Until a fibre lead is plugged in, each of an optical module's two ports needs a plug that keeps dust off the glass and comes out with two fingers. The port is 4.66 mm square at its floor and 10.4 mm deep; from the floor a steel barrel of 2.9 mm diameter stands 3 mm forward, with the bare fibre end inside it. The neighbouring port is 6.25 mm away and has a cap too, and nothing may stand more than 9 mm out of the mouth. That makes 40,000 a year, used indoors and often refitted.

The cap grips the barrel, which is round and always there, and leaves the port's walls alone. Soft white TPE stretches over it without scratching. The bore tapers from 2.76 mm near its mouth to 2.6 mm at its end, so the barrel opens it by 0.14 to 0.19 mm.

A 1 mm web closes the bore 7 mm in, well clear of the fibre's end. The other side of the web is hollow as well, which keeps the walls even; a core pin from each end forms the two holes.

The body grows from 4.3 to 4.55 mm, so it slides freely into the port. At 16.4 mm long it stands about 6.4 mm out. There it flares to 5.5 mm for the fingers, which leaves 0.75 mm to the next cap. The mould parts at the flare's rim.

The model, in OpenSCAD:

```openscad
// Dust cap. Its bore grips the stub's barrel.

$fn = 96;

EDGE = 0.3; // broken edges
STUB_NOSE = [2.9, 3];
CAP_LENGTH = 16.4;
CAP_D = [4.3, 4.55];
CAP_FLARE = [5.5, 2, 1];
CAP_MOUTH = 2.6;
CAP_WEB = [7, 8];
CAP_SQUEEZE = 0.15;

module cap() {
    flare = CAP_FLARE[0];
    cone = CAP_FLARE[1];
    band = CAP_FLARE[2];
    grip = STUB_NOSE[0] / 2 - CAP_SQUEEZE;
    mouth = CAP_MOUTH / 2;
    lean = 0.08;

    rotate_extrude()
        polygon([
            [grip + lean, EDGE],
            [grip + EDGE, 0],
            [CAP_D[0] / 2, 0],
            [CAP_D[1] / 2, CAP_LENGTH - cone - band],
            [flare / 2, CAP_LENGTH - band],
            [flare / 2 - 0.01, CAP_LENGTH - EDGE],
            [flare / 2 - EDGE, CAP_LENGTH],
            [mouth + lean, CAP_LENGTH],
            [mouth, CAP_WEB[1]],
            [0, CAP_WEB[1]],
            [0, CAP_WEB[0]],
            [grip, CAP_WEB[0]],
        ]);
}

cap();
```
